- Closes a bench shaker from above, catches spills and carries the controls; 2,000 a year.
- Datum, in mm: centre of the plate opening, deck surface; x right, y rearward, z up.
- Rubber boot, bonded round the 134×116 opening. The tube block above, 149×122, orbits at 1.5 radius.
- 50 ml spilled leaves by a pipe, bore 8.6, mouth at 50/84, z −12.
- M4 posts: ±60/79, z 0.
- Case columns, M4 from below: ±82/−100.5, z 3; ±52/66.5, z −12.
- Shell, widening upward: bonded under a 220×317 rim from y −192.5; its slopes, 2° rearward and 35.5° forward, meet at y −121.5, z 10, rounded to 105.
- Control panel: centre y −151, z 1, tilted 38° forward. Screen 97×58 at x −17.5, screws 114×60; keys at x 58.5, 33 apart, rims 27.6×22.6×0.6, sealed under a glued film overlay; key-board screws 70 apart. Screws seat 11 deep.
- Rear panel with sockets: inner face y 118, top z −2.5.
- Wiped with 70% ethanol.

Spills must not reach the electrics, so deck, control panel and rim are one moulding in flame-retardant PC-ABS, with 3 mm walls. The deck's only large opening is the one that the boot seals.

The deck is sunk, with sides sloping at 14°. Its floor of about 193 × 179 mm leaves some 20 mm beside the moving block. The drain spout ends 5 mm inside the pipe's mouth, so water cannot run past it. The posts' inserts sit in blind holes, 9 mm deep in 11 mm bosses, which keeps the deck closed.

The part ends at the rim. The shell widens upward, and moulded in one with this top it would trap its core. A 2 mm tongue enters the shell and locates it for bonding.

Behind the sloping panel, the screw bosses end square to the panel, and their backs are upright, with 1° of draft, to draw with the cover. For this the back of each root lies 6.5 mm further up the panel than that of its tip. With 0.8 mm less, the tip would overhang the root by 0.4 mm and catch on the core. The pilot holes lie 38° off the draw, so they are drilled after moulding, 1.8 mm wide and 8.5 mm deep. Recesses 0.6 mm deep let the keys' rims lie flush. Two ribs back the rear panel when plugs are pushed in.

The part in CadQuery (millimetres):

```python
"""Housing top. The brief's datum lies at x 0, y 33, z 115 here."""

import math
import cadquery as cq

WALL = 3
SEAM_Z = 30
TUB_Z = 135
WIDTH, FRONT, REAR, CORNER = 212, -146, 156, 27  # at the seam
SIDE_BOW, FRONT_BOW = 2.5, 6
SIDE_LEAN, NOSE_LEAN, REAR_LEAN = 2.4, 17, 1
RIM_LAP = 1.6
RIM_LAP_H = 2
BROW, BROW_R, TOP_FALL, NOSE_FALL = (-88.5, 131.5), 105, 2, 35.5
RIM_H, BEVEL, BLEND = 6.5, 5, 1.5
DECK_Z, DECK_Y, DECK_W, DECK_L, DECK_R, DECK_DRAFT = 115, 35, 201, 187, 23, 14
BLOCK_Y = 32
DRAIN = (50, 117)
SPOUT_D = 8
SPOUT_BORE = 5.6
SPOUT_Z = 98
POSTS = [(-60, 112), (60, 112)]
INSERT_D, INSERT_L, INSERT_BOSS, INSERT_BOSS_H = 5, 8, 9.5, 11
TOWERS = [(-82, -67.5, 118), (82, -67.5, 118), (-52, 99.5, 103), (52, 99.5, 103)]
RIB_X = 60
RIB_Z = 107
RIB_H = 14.5
PANEL = cq.Location(cq.Vector(0, -118, 116), cq.Vector(1, 0, 0), 38)
PANEL_W, PANEL_H, PANEL_R, PANEL_BOW = 172, 89, 10, 2.5
SCREEN_X, SCREEN_W, SCREEN_H = -17.5, 97, 58
KEY_X = 58.5
KEY_W = 20
KEY_H = 15
KEY_PITCH = 33
KEY_WEB, KEY_RIM, KEY_WEB_T = 1.5, 2.3, 0.6  # each key hangs on a web, whose rim is sealed under the overlay
KEYS = [(KEY_X, s * KEY_PITCH / 2) for s in (1, -1)]
PANEL_DEPTH = 11
DISPLAY_HOLES = [(SCREEN_X + x, y) for x in (-57, 57) for y in (-30, 30)]
KEY_HOLES = [(KEY_X, -35), (KEY_X, 35)]
PANEL_BOSS, PANEL_PILOT = 4.4, (1.8, 8.5)  # the pilot holes are drilled after moulding
REAR_Y = 152.5
REAR_T = 1.5
PLATE_W = 112
PLATE_FRONT = -53
PLATE_REAR = 48
PLATE_R = 4
LIP_L = 7
PLATE_L, PLATE_Y = PLATE_REAR - PLATE_FRONT - LIP_L, (PLATE_REAR + PLATE_FRONT + LIP_L) / 2  # without the lip
BOOT_GAP = 11


def tan(angle):
    return math.tan(math.radians(angle))


def level(z):
    return cq.Location(cq.Vector(0, 0, z))


def rod(d, z0, z1, draft=0):
    """A round boss or hole, d across at z0, that narrows toward z1."""
    h = abs(z1 - z0)
    start, up = cq.Vector(0, 0, z0), cq.Vector(0, 0, 1 if z1 > z0 else -1)
    if draft:
        return cq.Workplane(obj=cq.Solid.makeCone(d / 2, d / 2 - h * tan(draft), h, start, up))
    return cq.Workplane(obj=cq.Solid.makeCylinder(d / 2, h, start, up))


def pad(sketch, z0, z1, draft=0):
    """The sketch, laid at z0 and extruded to z1, toward which it narrows."""
    shape = cq.Workplane("XY").placeSketch(sketch).extrude(abs(z1 - z0), taper=draft)
    return (shape if z1 > z0 else shape.mirror("XY")).translate((0, 0, z0))


def placed(tool, points, frame=level(0)):
    """A copy of the tool at each point of the frame."""
    return cq.Workplane("XY").newObject([tool.val().moved(frame * cq.Location(cq.Vector(*p))) for p in points])


def rounded(w, l, r, x=0, y=0):
    return cq.Sketch().push([(x, y)]).rect(w, l).reset().vertices().fillet(r)


def bowed(w, y0, y1, r, side=0, front=0, rear=0):
    """A rounded outline, w wide from y0 to y1, whose sides bulge."""
    x = w / 2 - side
    points = [(-x, y0 + front), (x, y0 + front), (x, y1 - rear), (-x, y1 - rear)]
    edges = []
    for a, b, bow in zip(points, points[1:] + points[:1], (front, side, rear, side)):
        start, end = cq.Vector(*a), cq.Vector(*b)
        if bow:
            along = (end - start).normalized()
            middle = (start + end) * 0.5 + cq.Vector(along.y, -along.x, 0) * bow
            edges.append(cq.Edge.makeThreePointArc(start, middle, end))
        else:
            edges.append(cq.Edge.makeLine(start, end))
    return cq.Sketch().face(cq.Wire.assembleEdges(edges)).vertices().fillet(r)


def plan(inset=0, z=SEAM_Z):
    """The tub's outline at height z."""
    side, nose, rear = ((z - SEAM_Z) * tan(lean) - inset for lean in (SIDE_LEAN, NOSE_LEAN, REAR_LEAN))
    return bowed(WIDTH + 2 * side, FRONT - nose, REAR + rear, CORNER - inset, SIDE_BOW, FRONT_BOW)


def panel_outline(grow=0, down=0):
    return bowed(PANEL_W + 2 * grow, -PANEL_H / 2 - grow - down, PANEL_H / 2 + grow, PANEL_R + grow, 0, PANEL_BOW, PANEL_BOW)


def plate_outline(grow=0):
    """The thermal plate under its lip."""
    return rounded(PLATE_W + 2 * grow, PLATE_L + 2 * grow, PLATE_R + grow, y=PLATE_Y)


def roof(drop):
    """All that lies more than drop under the cover's top."""
    y, z = BROW[0], BROW[1] - drop
    return (
        cq.Workplane("YZ", origin=(-WIDTH, 0, 0))
        .polyline([(y - 140, -40), (y + 320, -40), (y + 320, z - 320 * tan(TOP_FALL)), (y, z), (y - 140, z - 140 * tan(NOSE_FALL))])
        .close()
        .extrude(2 * WIDTH)
        .edges("|X")
        .edges(">Z")
        .fillet(BROW_R)
    )


def tub(inset=0):
    outlines = [plan(inset, z).moved(level(z)) for z in (SEAM_Z, TUB_Z)]
    return cq.Workplane("XY").placeSketch(*outlines).loft(ruled=True).intersect(roof(RIM_H))


def upward(body):
    """The faces that look up."""
    return [f for f in body.faces().vals() if f.normalAt().z > 0.5]


def raised_rim(inset, height):
    """The top of the tub, extruded up or, with a negative height, down."""
    solids = [cq.Solid.extrudeLinear(f, cq.Vector(0, 0, height)) for f in upward(tub(inset))]
    return cq.Workplane("XY").newObject(solids).combine()


def basin(grow):
    """What the sunk deck takes out of the cover."""
    outline = rounded(DECK_W + 2 * grow, DECK_L + 2 * grow, DECK_R + grow, y=DECK_Y)
    return pad(outline, BROW[1], DECK_Z - grow, draft=DECK_DRAFT).faces("<Z").edges().fillet(2 + grow)


def blend(body, *parts):
    """Round the edges where the parts of the body meet."""
    old = [e for part in parts for e in part.edges().vals()]
    seams = cq.Compound.makeCompound(body.edges().vals()).cut(*old).Edges()
    return body.newObject(seams).fillet(BLEND)


def cover_body(inset=0):
    """The top cover as a solid or, with an inset, the room under it."""
    body = raised_rim(inset, RIM_H - inset)
    crown = [e for f in upward(body) for e in f.Edges()]
    border = [e for e in crown if sum(e.isSame(other) for other in crown) == 1]
    body = body.newObject(border).chamfer(BEVEL * (1 - inset / RIM_H))
    body = body.union(roof(RIM_H) if inset else basin(WALL).intersect(roof(1)))

    plinth = (
        cq.Workplane("XY")
        .placeSketch(
            panel_outline(1 - inset).moved(PANEL * level(-inset)),
            panel_outline(6 - inset, 16).moved(PANEL * level(-24 - inset)),
        )
        .loft()
        .cut(roof(inset + 1))
    )
    body = blend(body.union(plinth), body, plinth)
    deck = basin(inset)
    return blend(body.cut(deck), body, deck)


def key_outline(grow=0):
    return rounded(KEY_W + 2 * grow, KEY_H + 2 * grow, 2 + grow)


def panel_boss():
    """Its end is square to the panel. Its back is upright, with 1 degree of draft, so that it draws with the cover."""
    return (
        cq.Workplane("XY")
        .placeSketch(
            rounded(PANEL_BOSS, PANEL_BOSS, 2).moved(level(-PANEL_DEPTH)),
            rounded(PANEL_BOSS + 0.2, PANEL_BOSS + 6.6, 2, y=3.2).moved(level(-WALL)),
        )
        .loft()
    )


cover = cover_body().cut(cover_body(WALL))
cover = cover.union(raised_rim(RIM_LAP + 0.2, -RIM_LAP_H).cut(raised_rim(WALL, -2 * RIM_LAP_H)))  # tongue that enters the shell
cover = cover.cut(pad(plate_outline(BOOT_GAP), DECK_Z - WALL, DECK_Z, draft=1).translate((0, BLOCK_Y, 0)))

cover = cover.union(placed(rod(SPOUT_D, DECK_Z - WALL, SPOUT_Z, draft=1), [DRAIN]))
cover = cover.cut(placed(rod(SPOUT_BORE, DECK_Z, SPOUT_Z, draft=1), [DRAIN]))

for x in (-RIB_X, RIB_X):  # back the rear panel against plugs and fingers
    cover = cover.union(pad(rounded(2.2, 12, 0.8, x, REAR_Y - REAR_T - 6.3), RIB_Z + RIB_H, RIB_Z, draft=1))

# blind, so that the deck stays tight
cover = cover.union(placed(rod(INSERT_BOSS, -WALL, -INSERT_BOSS_H, draft=1), POSTS, level(DECK_Z)))
cover = cover.cut(placed(rod(INSERT_D, -INSERT_L - 1, 0), POSTS, level(DECK_Z)))

cover = cover.union(placed(rod(INSERT_BOSS, INSERT_BOSS_H, 0, draft=1), TOWERS))
cover = cover.cut(placed(rod(INSERT_D, 0, INSERT_L + 1.5), TOWERS))

cover = cover.cut(placed(pad(rounded(SCREEN_W, SCREEN_H, 2), -WALL, 0), [(SCREEN_X, 0)], PANEL))
cover = cover.cut(placed(pad(key_outline(KEY_WEB), -WALL, 0), KEYS, PANEL))
cover = cover.cut(placed(pad(key_outline(KEY_WEB + KEY_RIM + 0.7), 0, -KEY_WEB_T, draft=40), KEYS, PANEL))
cover = cover.union(placed(panel_boss(), DISPLAY_HOLES + KEY_HOLES, PANEL))
cover = cover.cut(placed(rod(PANEL_PILOT[0], -PANEL_DEPTH, PANEL_PILOT[1] - PANEL_DEPTH), DISPLAY_HOLES + KEY_HOLES, PANEL))

result = cover
```
